- One sits at each end of a servo rotor. It stops the magnets endwise and gives up material when the rotor is balanced.
- Datum: the end face of the rotor core, on the shaft's axis.
- Shaft: steel, seat 20.03 mm across and 5 mm long from that face, no keyway.
- Magnets end just short of the face, between 15.55 and 18.7 mm radius.
- Two studs, 2.4 mm across and 1 mm high, may stand on the face at 12.75 mm radius.
- The stator's bore round it is 39 mm.
- It must hold by itself at 5000 rpm and 130 °C.
- Balancing: leave no more than 2.4 g mm in each end, by removing material.
- 10,000 a year.

The ring lies close to the ends of the magnets, where steel would short part of their flux. Brass does not, is heavy enough to balance with, and turns quickly from tube.

Hot brass outgrows the shaft by about 20 x 0.000009 x 110 = 0.02 mm. The bore is therefore 19.98 mm to H6, nominally 0.05 mm tight, so that some grip remains at 130 °C. The ring goes on warm.

At 36 mm outside it covers most of each magnet's end and keeps 1.5 mm from the stator. A recess 28.6 mm across and 1.2 mm deep clears the studs. Behind it 3.2 mm of bore grip the seat, under a solid rim to drill. A radial hole 3 mm wide and 4 mm deep takes off about 0.24 g at 16 mm, or 3.8 g mm.

The model, in build123d:

```python
"""Balance ring. Stops the magnets and clears the last core's studs. Its rim is drilled when the rotor is balanced: a hole 3 x 4 takes off 3.8 g mm."""

from build123d import *

CORE_SEAT_D = 20
CORE_PRESS = 0.03
CORE_CHAMFER = 0.3
BALANCE_D, BALANCE_T, BALANCE_RECESS_D, BALANCE_RECESS = 36, 5, 28.6, 1.2
BALANCE_PRESS = 0.05  # tighter than the cores, since hot brass outgrows the shaft
BALANCE_BORE_R = (CORE_SEAT_D + CORE_PRESS - BALANCE_PRESS) / 2


def half_section(points, plane=Plane.XZ):
    """A closed (radius, z) contour, ready to revolve."""
    with BuildSketch(plane) as section:
        Polygon(*points, align=None)
    return section.sketch


BALANCE_OUTSIDE = [(BALANCE_D / 2 - CORE_CHAMFER, 0), (BALANCE_D / 2, CORE_CHAMFER), (BALANCE_D / 2, BALANCE_T)]
BALANCE_BORE = [(BALANCE_RECESS_D / 2, 0), (BALANCE_RECESS_D / 2, BALANCE_RECESS), (BALANCE_BORE_R + CORE_CHAMFER, BALANCE_RECESS),
                (BALANCE_BORE_R, BALANCE_RECESS + CORE_CHAMFER), (BALANCE_BORE_R, BALANCE_T - CORE_CHAMFER), (BALANCE_BORE_R + CORE_CHAMFER, BALANCE_T)]

# the holes differ from rotor to rotor and are left out
with BuildPart() as ring:
    revolve(half_section(BALANCE_OUTSIDE + BALANCE_BORE[::-1]), Axis.Z)

result = ring.part
```
